The belt drive on a granulator's left side needs a wall between belts and machine, which also carries the removable guard cover. Datums: x outward from the base's side, y rearward from the rotor's axis, z from the floor.
- The base has M8 threads at y -225 and 250, z 310 and 420.
- Through the wall pass the rotor shaft (50 diameter, y 0, z 538), the motor shaft (35, z 333, adjustable from y 373 to 410) and a fixed lock plunger (16, y 153, z 627).
- The rotor pulley's hub begins at x 12.
- The cover's inner faces are at y -254.5 and 488.5. Its M8 screws sit at x 34: in front at z 355 and 610, behind at z 315 and 405. Its profile runs from z 268 through (-256, 725), (-175, 770), (120, 770) and (490, 440).
- A tilting chamber passes 3 inside x 0.
- 200 a year.

One flat sheet does most of this. It lies on the base's side, follows the cover's profile and takes up only 2 of the 12 in front of the pulley's hub. Nothing projects inward, where the chamber swings past.

The openings are kept close to what turns in them. The rotor shaft has a 56 hole, 3 clear all round. The motor shaft has a slot 77 x 40, which allows its 37 of adjustment with 2.5 to spare. The lock plunger passes a 22 hole.

The front and rear edges are folded outward into flanges 48 deep. They lie against the cover's inner faces and hold weld nuts, so the cover comes off with four screws from outside and no loose nuts. The front flange also stiffens the sheet where it stands up to 350 above its upper bolts; the rear one ends only 5 above them, and leaves the sheet over it plain. Both flanges stop 15 short at top and bottom, clear of the cover's own folds.

It is DC01, laser cut and bent, which suits 200 a year without tooling. The threads are masked when it is painted.

The part in build123d (millimetres):

```python
"""Guard back. The base's side lies at x = -238 and outward is -x; y and z are the brief's."""

from math import acos, cos, radians, sin, tan
from build123d import *

CLEAR = {4: 4.5, 5: 5.5, 6: 6.6, 8: 9, 10: 11, 12: 13.5, 14: 15.5}
WELD_NUT_HOLE = 10.5
CUTOUT_R = 20
BASE_X = 238
BASE_TOP = 465
PLATE_T = 15
DECK_Z = BASE_TOP + PLATE_T
BED_Z = DECK_Z + 1
BEARING_H = 57.2
AXIS_Z = BED_Z + BEARING_H
JOURNAL_D = 50
ROTOR_LOCK_R = 177
ROTOR_LOCK_ANGLE = 30
MOTOR_H = 114.3
MOTOR_Y = 390
MOTOR_SOLE = 219
MOTOR_Z = MOTOR_SOLE + MOTOR_H
TAKE_UP = 20
BELT_SLACK = 17
SLOT_L, SLOT_Y = TAKE_UP + BELT_SLACK, MOTOR_Y + (TAKE_UP - BELT_SLACK) / 2
GUARD_T = 1.5
GUARD_FRONT = -256
GUARD_REAR = 490
GUARD_Z = 268
GUARD_RELIEF = 6
GUARD_ROOF = [(GUARD_FRONT, 725), (-175, 770), (120, 770), (GUARD_REAR, 440), (GUARD_REAR, GUARD_Z)]
GUARD_SCREW_X = -272
GUARD_FRONT_SCREWS = (355, 610)
GUARD_REAR_SCREWS = (315, 405)
GUARD_TAB_X, GUARD_TAB_INSET = GUARD_SCREW_X - 14, 15
GUARD_BACK_SCREWS = [(y, z) for y in (-225, 250) for z in (310, 420)]
SHEET = 2
HOPPER_TOP = 1527


def rounded_corners(points):
    """For each corner (u, v) or (u, v, radius), its point or the three points of its arc."""
    corners, arcs = [Vector(*p[:2]) for p in points], []
    for k, (point, here) in enumerate(zip(points, corners)):
        radius = point[2] if len(point) > 2 else 0
        if not radius:
            arcs.append([here])
            continue
        back, on = (corners[k - 1] - here).normalized(), (corners[(k + 1) % len(points)] - here).normalized()
        half = acos(back.dot(on)) / 2
        leg = radius / tan(half)
        arcs.append([here + back * leg, here + (back + on).normalized() * (radius / sin(half) - radius), here + on * leg])
    return arcs


def outline(points):
    """A face from corners (u, v) or (u, v, radius)."""
    arcs, edges = rounded_corners(points), []
    for arc, following in zip(arcs, arcs[1:] + arcs[:1]):
        if len(arc) == 3:
            edges.append(Edge.make_three_point_arc(*arc))
        if (following[0] - arc[-1]).length > 1e-6:
            edges.append(Edge.make_line(arc[-1], following[0]))
    return Face(Wire(edges))


def rect(u0, u1, v0, v1, radius=0):
    return outline([(u0, v0, radius), (u1, v0, radius), (u1, v1, radius), (u0, v1, radius)])


def window(centre, size, radius=0):
    return rect(centre[0] - size[0] / 2, centre[0] + size[0] / 2, centre[1] - size[1] / 2, centre[1] + size[1] / 2, radius)


def discs(d, *centres):
    return [Pos(*c) * Face(Wire.make_circle(d / 2)) for c in centres or [(0, 0)]]


def polar(radius, angle, centre=(0, 0)):
    return centre[0] + radius * cos(radians(angle)), centre[1] + radius * sin(radians(angle))


def folded(points, t, radius=None):
    """The section of a bent sheet: one face follows the points, the metal lies on their left."""
    radius, path = radius or t, [Vector(*p) for p in points]
    ways = [(b - a).normalized() for a, b in zip(path, path[1:])]
    near, far = [], []
    for here, before, after in zip(path, ways[:1] + ways, ways + ways[-1:]):
        across = Vector(-before.Y - after.Y, before.X + after.X) * (t / (1 + before.dot(after)))
        turn = before.cross(after).Z
        radii = (0, 0) if abs(turn) < 1e-9 else (radius + t, radius) if turn > 0 else (radius, radius + t)
        near.append((here.X, here.Y, radii[0]))
        far.append((here.X + across.X, here.Y + across.Y, radii[1]))
    return outline(near + far[::-1])


def pad(axis, sketch, start, end, mode=Mode.ADD, frame=Location()):
    """Extrudes a sketch along an axis; it is drawn in (y, z) for X, (x, z) for Y and (x, y) for Z."""
    plane, way = {"X": (Plane.YZ, 1), "Y": (Plane.XZ, -1), "Z": (Plane.XY, 1)}[axis]
    plane = Plane(frame * plane.offset(way * start).location)
    faces = sketch if isinstance(sketch, list) else [sketch]
    extrude([plane.location * face for face in faces], amount=way * (end - start), dir=plane.z_dir, mode=mode)


def cut(axis, sketch, start, end, frame=Location()):
    pad(axis, sketch, start, end, Mode.SUBTRACT, frame)


ROTOR_LOCK = polar(ROTOR_LOCK_R, ROTOR_LOCK_ANGLE, (0, AXIS_Z))


def guard_outline():
    return outline([(GUARD_FRONT, GUARD_Z), GUARD_ROOF[0], *[(*corner, 2 * GUARD_T) for corner in GUARD_ROOF[1:-1]], GUARD_ROOF[-1]])


x, front, rear, tip, inset = -BASE_X, GUARD_FRONT + GUARD_T, GUARD_REAR - GUARD_T, GUARD_TAB_X, GUARD_TAB_INSET
with BuildPart() as p:
    pad("X", guard_outline(), x - SHEET, x)
    cut("X", [rect(GUARD_FRONT, front + GUARD_RELIEF, GUARD_Z, HOPPER_TOP), rect(rear - GUARD_RELIEF, GUARD_REAR, GUARD_Z, HOPPER_TOP)], x - SHEET, x)
    pad("Z", folded([(tip, front), (x, front), (x, front + 10)], SHEET), GUARD_Z + inset, GUARD_ROOF[0][1] - inset)
    pad("Z", folded([(x, rear - 10), (x, rear), (tip, rear)], SHEET), GUARD_Z + inset, GUARD_ROOF[3][1] - inset)
    cut("X", [*discs(JOURNAL_D + 6, (0, AXIS_Z)), window((SLOT_Y, MOTOR_Z), (SLOT_L + 2 * CUTOUT_R, 2 * CUTOUT_R), CUTOUT_R), *discs(CLEAR[8], *GUARD_BACK_SCREWS)], x - SHEET, x)
    cut("X", discs(22, ROTOR_LOCK), x - SHEET, x)
    cut("Y", discs(WELD_NUT_HOLE, *[(GUARD_SCREW_X, z) for z in GUARD_FRONT_SCREWS]), front, front + SHEET)
    cut("Y", discs(WELD_NUT_HOLE, *[(GUARD_SCREW_X, z) for z in GUARD_REAR_SCREWS]), rear - SHEET, rear)

result = p.part
```
